About 1,500 laboratory shakers a year need a removable tray for flasks, dishes and microplates. It moves on a 20 mm circle without turning, at up to 300 rpm. Datum: middle of the tray's underside; x right, y back.

- Flat loading area: at least 300 × 200 mm.
- Load: 5 kg, spread evenly. It presses with 49 N and pulls sideways with 5 × 0.010 × 31.4² = 49 N.
- Loose stops with 25 mm pot magnets must hold anywhere on the floor, through 0.5 mm rubber soles.
- Four steel stand-offs, 12 mm across, carry it from below at (±110, ±62).
- Around each stand-off, the housing below has a 37 mm opening. Spills must not drip into these. The housing is 295 mm wide, centred under the orbit.
- Room, without motion: 400 × 300 mm, and 35 mm upward from the underside.
- It is lifted off and washed with water, detergent or 70% ethanol.

Magnets must hold anywhere, so the tray itself is steel: 1.5 mm DC01, laser cut, folded and powder coated. Thicker sheet would hold them better, but another 0.5 mm adds about 0.4 kg, and so 4 N of sideways pull at 300 rpm.

The floor has no holes. The stand-offs are welded on from below before coating, so nothing interrupts the surface or leaks above the housing's openings.

Outside, the tray measures 355 × 242 mm. Between the bends, 349 × 236 mm stays flat. Four 20 mm rims stiffen the sheet and stop sliding ware.

The rims end 14.5 mm from the corners, with 1.5 mm slits that free the ends of the bends, so no corner needs welding. Liquid can leave there, but even at the end of its motion each open corner is 5 mm beyond the housing's end, so it falls clear. The rims' upper ends are rounded to 10 mm for the hands that lift the tray. Each corner also has a 6 mm wide notch.

The model, in build123d:

```python
"""Tray."""

import math
from build123d import *

TRAY_W, TRAY_D, TRAY_H, TRAY_T, TRAY_R = 355, 242, 20, 1.5, 1.5
RIM_SHORT, RIM_ROUND = 14.5, 10
RELIEF = 1.5  # slits free the ends of each bend
CORNER_CUT, NOTCH_W, NOTCH_IN = 8.5, 6, 10


def angle_section(leg, rise, t, r):
    """An L with its outer corner at the origin: one leg runs to -x, the other to +y."""
    with BuildSketch() as section:
        for inset, mode in ((0, Mode.ADD), (t, Mode.SUBTRACT)):
            with BuildSketch(mode=mode) as face:
                Polygon((-leg, inset), (-inset, inset), (-inset, rise), (-leg, rise), align=None)
                fillet(face.vertices().sort_by_distance((0, 0, 0))[0], r + t - inset)
    return section.sketch


def tray_floor():
    """The flat floor, up to where the rims' bends begin, with an ear on each side of each corner notch."""
    x, y, bend, ear = TRAY_W / 2, TRAY_D / 2, TRAY_R + TRAY_T, RIM_SHORT - RELIEF
    with BuildSketch() as floor:
        Polygon((0, 0), (x - bend, 0), (x - bend, y - RIM_SHORT), (x - bend - RELIEF, y - RIM_SHORT), (x - bend - RELIEF, y - ear), (x, y - ear), (x, y - CORNER_CUT),
                (x - CORNER_CUT, y), (x - ear, y), (x - ear, y - bend - RELIEF), (x - RIM_SHORT, y - bend - RELIEF), (x - RIM_SHORT, y - bend), (0, y - bend), align=None)
        with Locations((x, y)):
            SlotCenterToCenter(2 * NOTCH_IN * math.sqrt(2), NOTCH_W, rotation=45, mode=Mode.SUBTRACT)
        fillet([v for v in floor.vertices() if min(v.X - x + ear, v.Y - y + ear) > -0.01 and max(v.X - x, v.Y - y) > -bend], 1)
        mirror(about=Plane.YZ)
        mirror(about=Plane.XZ)
    return floor.sketch


def tray_rim(side):
    """The rim of a side of that length, along y, outside on x = 0."""
    with BuildPart() as rim:
        with BuildSketch(Plane.XZ):
            add(angle_section(2 * (TRAY_R + TRAY_T), TRAY_H, TRAY_T, TRAY_R))
            with Locations((-TRAY_R - TRAY_T, 0)):
                Rectangle(TRAY_H, TRAY_H, align=(Align.MAX, Align.MIN), mode=Mode.SUBTRACT)
        extrude(amount=side / 2 - RIM_SHORT, both=True)
        fillet(rim.edges().filter_by(Axis.X).group_by(Axis.Z)[-1], RIM_ROUND)
    return rim.part


with BuildPart() as tray:
    extrude(tray_floor(), TRAY_T)
    with PolarLocations(TRAY_W / 2, 2):
        add(tray_rim(TRAY_D))
    with PolarLocations(TRAY_D / 2, 2, start_angle=90):
        add(tray_rim(TRAY_W))

result = tray.part
```
